- This is the upper surface of a drone's detachable right outer wing.
- Datum: x outboard from the aircraft's centreline, y aft from its nose, z up from the chord plane, where the lower skin meets it.
- The wing joint is at x 820, the tip at x 1,600, the trailing edge at y 1,180.
- Leading edge and crest height: y 851 and 27 at the joint; y 915 and 21 at x 1,310; y 1,044 and 4.5 at the tip.
- An elevon fills x 821 to 1,226. It turns ±35° about y 1,058, with a nose of radius 12 and a wedge of 5.7° half angle behind. The rib beyond it has its inner face at x 1,229.
- Wooden supports run spanwise underneath, about 40 mm apart.
- A latch keeper needs M3 screws at x 833 and 847, y 968.
- Full sun heats it 29 K above the frame.
- 60 a year.

Sun decides the wall here. Polycarbonate held by a cooler frame takes 2,300 MPa x 65e-6 x 29 = 4.3 MPa of compression. At 1.2 mm thick, a bay 40 mm wide buckles at about 7.9 MPa, which leaves 3.6 MPa for flight.

The sheet is formed in one piece from joint to rounded tip, then routed. One tool gives the double curve of the tip without any hand lay-up.

The cut for the elevon stops 7.5 mm ahead of the hinge line. With the elevon 35° up, its flat back begins 5.9 mm ahead of that line, so a longer skin would be struck. Ending there, the skin still covers the front of the round nose. Outboard of x 1,229 it runs on to the trailing edge. The cut's inner corner has a radius of 3.2 mm. Two 3.8 mm holes take the keeper's screws, and the edge stops 0.08 mm short of the chord plane for the bond.

The model, in CadQuery:

```python
"""Right upper panel skin. Here x points to the left wing tip, so the skin lies at negative x: the brief's x with its sign changed."""

import math
import cadquery as cq

WALL = 1.2
SEAM = 0.08  # half the bond line where two skins meet
OVER = 0.02  # a section runs this far past the parting
HALF_SPAN, JOINT_X = 1600, 820
HINGE_Y, HINGE_R, TRAILING_Y = 1058, 12, 1180
WEDGE_RUN = 10  # a wedge would end this far behind its blunt trailing edge
ARCHED_NOSE = (0.4, 0.5, 0.4)  # crest along the chord; pull of the nose up and aft
WING_BOTTOM = HINGE_R  # the wing is flat below
STUB_Y, TAIL_R = 1142, 2.8  # the rounded trailing edge beside the fuselage
# station, leading edge, trailing edge, crest, start of the tail, its thickness there, rounding of the tail
CENTRE_WING = [(x, lead, STUB_Y, crest, HINGE_Y, HINGE_R, 4.4) for x, lead, crest in ((40, 750, 37), (JOINT_X + 20, 854, 27))]
OUTER_WING = [(x, lead, TRAILING_Y, crest, max(HINGE_Y, start), depth, 0) for x, lead, crest, depth, start in (
    (JOINT_X - 20, 848.8, 27.5, WING_BOTTOM, 0), (1060, 882.6, 24.3, WING_BOTTOM, 0), (1310, 915, 21, WING_BOTTOM, 0), (1480, 940, 17, 10, 1072),
    (1530, 953, 15, 9, 1078), (1562, 972, 12.5, 8, 1086), (1582, 994, 10, 6.5, 1094), (1594, 1020, 7, 5, 1102), (HALF_SPAN, 1044, 4.5, 4, 1108))]
RIB_T = 3
SHROUD = 7.5
CLOSING_RIB_X = 1230.5
STRIP_PITCH = 14
WING_LATCH_Y = 968
KEEPER_HOLES = 20
SKIN_HOLE = 3.8


def blend(rows, at):
    """The row at that station, on curves that pass through the given rows and never overshoot them."""
    steps = [b[0] - a[0] for a, b in zip(rows, rows[1:])]
    rates = [[(v - u) / h for u, v in zip(a, b)] for a, b, h in zip(rows, rows[1:], steps)]
    inner = [[3 * (g + h) / ((2 * h + g) / p + (h + 2 * g) / q) if p * q > 0 else 0 for p, q in zip(a, b)] for a, b, g, h in zip(rates, rates[1:], steps, steps[1:])]
    slopes = [rates[0], *inner, rates[-1]]
    k = max(0, min(len(steps) - 1, sum(r[0] <= at for r in rows) - 1))
    t, h = (at - rows[k][0]) / steps[k], steps[k]
    return [(1 + 2 * t) * (1 - t) ** 2 * a + t * (1 - t) ** 2 * h * p + t * t * (3 - 2 * t) * b + t * t * (t - 1) * h * q
            for a, b, p, q in zip(rows[k], rows[k + 1], slopes[k], slopes[k + 1])]


def stations(rows, step):
    """The rows' own stations, and even ones between them, no more than step apart."""
    marks = [r[0] for r in rows]
    return [a + (b - a) * k / n for a, b in zip(marks, marks[1:]) for n in [math.ceil((b - a) / step)] for k in range(n)] + marks[-1:]


def foil_section(row):
    """Control points of the three cubics of the upper side of an aerofoil: nose, back, tail."""
    x, lead, trail, high, start, thick, round_tail = row
    thick = min(thick, high)
    share, rise, sweep = ARCHED_NOSE
    peak = lead + (start - lead) * share
    run, end = (start - peak) / 3, trail + (0 if round_tail else WEDGE_RUN)
    slope = min(max(thick - round_tail, 0) / (end - start), 0.7 * (high - thick) / run)
    nose = [(lead, -OVER), (lead, high * rise), (lead + (peak - lead) * sweep, high), (peak, high)]
    back = [(peak + run, high), (start - run, thick + slope * run), (start, thick)]
    if round_tail:
        reach = end - start - 1.5 * round_tail ** 2 / TAIL_R
        tail = [(start + reach, thick - slope * reach), (end, round_tail), (end, -OVER)]
    else:
        tail = [(start + (end - start) * k / 3, thick - (thick + OVER) * k / 3) for k in (1, 2, 3)]
    return [cq.Vector(x, y, z) for y, z in nose + back + tail]


def control_points(rows, at, depth=0):
    """A section of that wing, or of the surface that lies depth under it."""
    points, before, after = (foil_section(blend(rows, min(max(at + step, rows[0][0]), rows[-1][0]))) for step in (0, -0.2, 0.2))
    if not depth:
        return points
    spans = [b - a for a, b in zip(before, after)]
    legs = [b - a for a, b in zip(points, points[1:])]
    shifts = []
    for k, span in enumerate(spans):
        a, b = (leg.cross(span).normalized() for leg in (legs[max(k - 1, 0)], legs[min(k, len(legs) - 1)]))
        shifts.append((a + b) * (depth / (1 + a.dot(b))))
    lead = sum(shift.x for shift in shifts) / len(shifts)
    return [p + shift + span * ((lead - shift.x) / span.x) for p, shift, span in zip(points, shifts, spans)]


def section_wire(points):
    return cq.Wire.assembleEdges([*(cq.Edge.makeBezier(points[k:k + 4]) for k in (0, 3, 6)), cq.Edge.makeLine(points[9], points[0])])


def curve(rows, at):
    """Close points along a section, each as x, y, z."""
    points = [p.toTuple() for p in control_points(rows, at)]
    return [[a * (1 - t) ** 3 + b * (3 * t * (1 - t) ** 2) + c * (3 * t * t * (1 - t)) + d * t ** 3 for a, b, c, d in zip(*points[k:k + 4])] for k in (0, 3, 6) for t in (i / 50 for i in range(51))]


def crossing(pairs, at):
    """The second value where the first passes at."""
    return next(v + (w - v) * (at - a) / (b - a) for (a, v), (b, w) in zip(pairs, pairs[1:]) if a != b and (a - at) * (b - at) <= 0)


def foil_height(rows, x, y):
    return crossing([(aft, z) for _, aft, z in curve(rows, x)], y)


def lofted(rows, depth=0):
    """The upper half of that wing, or the room depth under its surface."""
    sections = [section_wire(control_points(rows, at, depth)) for at in stations(rows, 30)]
    return cq.Workplane(obj=cq.Solid.makeLoft(sections, False))


def wing_latch_seat():
    """The top of the wing at the joint; x points to the keeper."""
    def point(x, y):
        return cq.Vector(x, y, foil_height(CENTRE_WING, x, y))

    along = point(JOINT_X, WING_LATCH_Y) - point(JOINT_X - 50, WING_LATCH_Y)
    across = point(JOINT_X, WING_LATCH_Y + 5) - point(JOINT_X, WING_LATCH_Y - 5)
    return cq.Plane(origin=point(JOINT_X, WING_LATCH_Y), xDir=along, normal=along.cross(across))


def strip_holes(seat, centre, depth=WALL / 2):
    """Where the two screws of a fitting pass the skin, seen from above."""
    return [seat.toWorldCoords((centre + x, 0, -depth)).toTuple()[:2] for x in (-STRIP_PITCH / 2, STRIP_PITCH / 2)]


def elevon_notch():
    return (
        cq.Workplane(origin=(CLOSING_RIB_X - RIB_T / 2 - 500, HINGE_Y - SHROUD, 0))
        .box(500, 200, 100, centered=(False, False, True))
        .edges("|Z")
        .fillet(3.2)
    )


def panel_skin():
    limits = cq.Workplane(origin=(JOINT_X + SEAM, 0, SEAM)).box(1000, TRAILING_Y, 100, centered=False)
    room = lofted(OUTER_WING, WALL).intersect(cq.Workplane().box(HALF_SPAN - WALL, 2000, 500, centered=False))
    screws = (
        cq.Workplane()
        .pushPoints(strip_holes(wing_latch_seat(), KEEPER_HOLES))
        .circle(SKIN_HOLE / 2)
        .extrude(50, both=True)
    )
    return lofted(OUTER_WING).intersect(limits).cut(room).cut(elevon_notch()).cut(screws)


result = panel_skin().mirror("YZ")
```
